Two driven wheels carry the front of a floor robot, so we need 200,000 hubs a year. Measure from the wheel's middle plane, outward positive.

The hub is pressed by hand on a 3 mm knurled steel axle that ends at +4.1 mm, and the press must stop by itself. The swivelling carrier's wall is at -5.7 mm, and the tyre must never rub on it. Outward there is 9 mm free.

The soft tyre is 10 mm wide and 28 mm across when fitted. Its bore is 22.4 mm when free, with a groove 0.6 mm deep round the middle. It is stretched on without glue and must stay on.

Each wheel carries about 2.5 N. If one wheel does all the work at a stall, it takes 147 mN m. Hair and dust are certain.

A self-stopping press fit calls for a blind bore: it is 9.5 mm deep and ends at +4.1 mm, where the axle's end meets its floor and sets the track. The bore is 2.92 mm, so the knurl bites, and its mouth has a lead-in.

The rim is 23 mm across, which stretches the tyre by 0.6 mm. A bead 0.6 mm high round the middle fills the tyre's groove and keeps it from walking off sideways. The bead also marks the mould's parting plane, so the rim can taper slightly to both sides and needs no slide.

Polypropylene is cheap and tough enough for 2.5 N. Rim and web are 1.6 mm thick. The boss is 10.8 mm long, 0.4 mm proud of the tyre on each side. If a wheel shifts toward the carrier, its boss would touch the wall 0.4 mm before the tyre could, so the tyre stays clear.

The part in CadQuery (millimetres):

```python
"""Wheel hub."""

from math import radians, tan
import cadquery as cq


def lean(height, draft=1):
    """How far a face with that draft falls back over its height."""
    return abs(height) * tan(radians(draft))


THIN = 1.6
PRESS = 0.08
LEAD_IN = 0.3
TYRE_W = 10
RIM_D = 23
BEAD = 0.6
HUB_W = 10.8
AXLE_D = 3
HALF_TRACK = 16.9
AXLE_L = 42


def bore(mouth, floor, d):
    """A bore on the axis for a shaft, with a lead-in at its mouth."""
    inward = LEAD_IN if floor > mouth else -LEAD_IN
    return turned([(0, mouth), (d / 2 + LEAD_IN, mouth), (d / 2, mouth + inward), (d / 2, floor), (0, floor)])


def turned(profile):
    """Revolves a profile of (radius, z) points about the upright axis."""
    return cq.Workplane("XZ").polyline(profile).close().revolve(360, (0, 0), (0, 1))


def wheel_seat(radius, half):
    """The rim's outline with the bead that keeps the tyre on, from -half to half."""
    edge = radius - lean(half)
    return [(edge, -half), (radius, -1.2), (radius + BEAD, -0.6), (radius + BEAD, 0.6), (radius, 1.2), (edge, half)]


def wheel_body():
    half, rim, boss = TYRE_W / 2, RIM_D / 2 - THIN, AXLE_D / 2 + THIN
    side = [(rim, half), (rim - 0.2, THIN / 2), (boss + 0.2, THIN / 2), (boss, HUB_W / 2), (0, HUB_W / 2)]
    return turned([*wheel_seat(RIM_D / 2, half), *side, *[(r, -z) for r, z in reversed(side)]])


hub = wheel_body().cut(bore(-HUB_W / 2, AXLE_L / 2 - HALF_TRACK, AXLE_D - PRESS))

result = hub
```
